Design the fitting that joins a drop-out fuse's tube to its hinged casting through a folding toggle. Datum: the tube's axis, level with the toggle pin. "Back" is toward the hinge.

- Tube: 25 mm glass-epoxy, ending 29 mm down. Two blind 3 mm holes, 12 mm down and 60 degrees either side of front, take 3 x 6 mm spring pins, 2 mm deep.
- Toggle pin: 5.9 mm, 31 mm back, 26 mm between heads. The casting's 16 mm web turns on it.
- Straight stop: the web's flat face, 30 mm back, reaching 15 mm down. The fall ends here with an estimated 23 N m.
- Fold stop, after 35 degrees: the web's 3 mm radius nose, 10 mm from the pin, starting 14 degrees below level toward the tube.
- Latch: two 1.6 mm hooks, 20.8 mm apart inside, catch a 4 mm bar 34.5 mm back, 27.4 mm down. They pull up to 180 N together, back and 25 degrees downward.
- Outdoors; 30,000 yearly.

Fork, stops and latch bar all stand behind a thin sleeve. Milled from solid, most of the block would become chips, so I investment cast it in brass, which needs no coating outdoors. The bore and the room between the arms both open upward, so one slide forms them.

The sleeve is 30 mm long and bored 25.3 mm, leaving 0.15 mm all round for adhesive. Bosses thicken its 2.35 mm wall to 3.85 mm at the pins.

The arms are 4.7 mm thick, with 0.3 mm beside the web. Below them a tab ends 0.1 mm from the web's flat face, and its top catches the nose. The fall puts about 23 / 0.013 = 1,770 N on the toggle pin. Across the arms' holes that is 1,770 / 85 mm² = 21 MPa.

A finger 19 mm wide carries the bar, 0.9 mm clear of each hook. It slopes down and back, so the hooks pull more along it than across. Each bar end sees 90 x 1.7 / 6.3 = 24 MPa.

The model, in OpenSCAD:

```openscad
// Lower ferrule.

$fn = 96;

TUBE_X = 160;
JOURNAL_X = 116;
JOURNAL_Z = -183.5;
CAST_FILLET = 0.5;
TOGGLE_X = 13;
TOGGLE_Z = 35.5;
PIVOT_HOLE = 6;
WEB_W = 16;
GAP_W = 25;
TAB_STOP_X = 14;
EAR_R = 6;
LATCH_PLAY = 0.1;
LATCH_X = 9.5;
LATCH_D = 4;
TUBE_D = 25;
BOND = 0.15;
FERRULE_D = 30;
LOWER_FERRULE_L = 30;
PIN_D = 3;
PIN_L = 6;
PIN_BOSS_D = 6;
PIN_GRIP = 2;  // the holes end blind, half way through the glass wall
LOWER_PIN_Z = -160;
LOWER_PINS = [-60, 60];
ARM_H = 15;
ARMS_W = 26;
ARM_PLAY = 0.3;
BLOCK_X = -18.5;
// from the toggle pin
TAB_W = 22;
TAB_PLAY = 0.1;
TAB_TOP = -10.5;
TAB_BOTTOM = -19.5;
// from the hinged casting's own axis, 44 mm back and 35.5 mm down; the finger carries the bar that the hooks catch
FINGER_ROOT = [17, 18.5];
FINGER_W = 19;

LATCH_R = LATCH_D / 2 + LATCH_PLAY;
LATCH = [LATCH_X, EAR_R + LATCH_R];
ARM_X = JOURNAL_X + TOGGLE_X - TUBE_X;
LOWER_FERRULE_Z = JOURNAL_Z + TOGGLE_Z;
PIN_R = TUBE_D / 2 - PIN_GRIP + PIN_L;

eps = 0.01;

// Extrudes an XZ profile, centred on y = 0.
module across(width) {
    rotate([90, 0, 0])
        linear_extrude(height = width, center = true)
            children();
}

// The outer ends of a ferrule's radial pins, with z pointing outwards.
module pin_seats(z, angles) {
    for (angle = angles)
        rotate([0, 0, angle])
            translate([PIN_R, 0, z])
                rotate([0, 90, 0])
                    children();
}

module lower_seats() {
    pin_seats(LOWER_PIN_Z - LOWER_FERRULE_Z, LOWER_PINS) children();
}

module arms() {
    difference() {
        across(ARMS_W) {
            translate([ARM_X, 0]) circle(d = ARM_H);
            translate([ARM_X, -ARM_H / 2]) square([-ARM_X, ARM_H]);
            translate([BLOCK_X, ARM_H / 2 - LOWER_FERRULE_L])
                square([-BLOCK_X, LOWER_FERRULE_L]);
        }
        translate([2 * ARM_X, -WEB_W / 2 - ARM_PLAY, TAB_TOP])
            cube([-4 * ARM_X, WEB_W + 2 * ARM_PLAY, LOWER_FERRULE_L]);
    }
}

module lower_ferrule_casting() {
    journal = [ARM_X - TOGGLE_X, -TOGGLE_Z];
    back = journal[0] + TAB_STOP_X + TAB_PLAY;
    bar = journal + LATCH;
    root = journal + FINGER_ROOT;

    difference() {
        union() {
            arms();

            // the toggle's stop
            across(TAB_W)
                hull() {
                    translate([back + CAST_FILLET, TAB_TOP - CAST_FILLET])
                        circle(r = CAST_FILLET);
                    polygon([[0, TAB_TOP], [back, TAB_BOTTOM], [0, TAB_BOTTOM]]);
                }

            // finger and latch bar
            across(FINGER_W)
                hull() {
                    translate(bar) circle(d = LATCH_D);
                    translate(root) circle(d = LATCH_D);
                }
            across(GAP_W)
                translate(bar) circle(d = LATCH_D);

            translate([0, 0, ARM_H / 2 - LOWER_FERRULE_L])
                cylinder(d = FERRULE_D, h = LOWER_FERRULE_L);

            lower_seats()
                translate([0, 0, -PIN_BOSS_D / 2])
                    cylinder(r1 = PIN_BOSS_D, r2 = PIN_BOSS_D / 2, h = PIN_BOSS_D / 2);
        }
        translate([0, 0, ARM_H / 2 - LOWER_FERRULE_L - eps])
            cylinder(r = TUBE_D / 2 + BOND, h = LOWER_FERRULE_L + 2 * eps);
    }
}

difference() {
    lower_ferrule_casting();

    across(ARMS_W + 2 * eps)
        translate([ARM_X, 0]) circle(d = PIVOT_HOLE);

    lower_seats()
        translate([0, 0, -PIN_L])
            cylinder(d = PIN_D, h = PIN_L + eps);
}
```
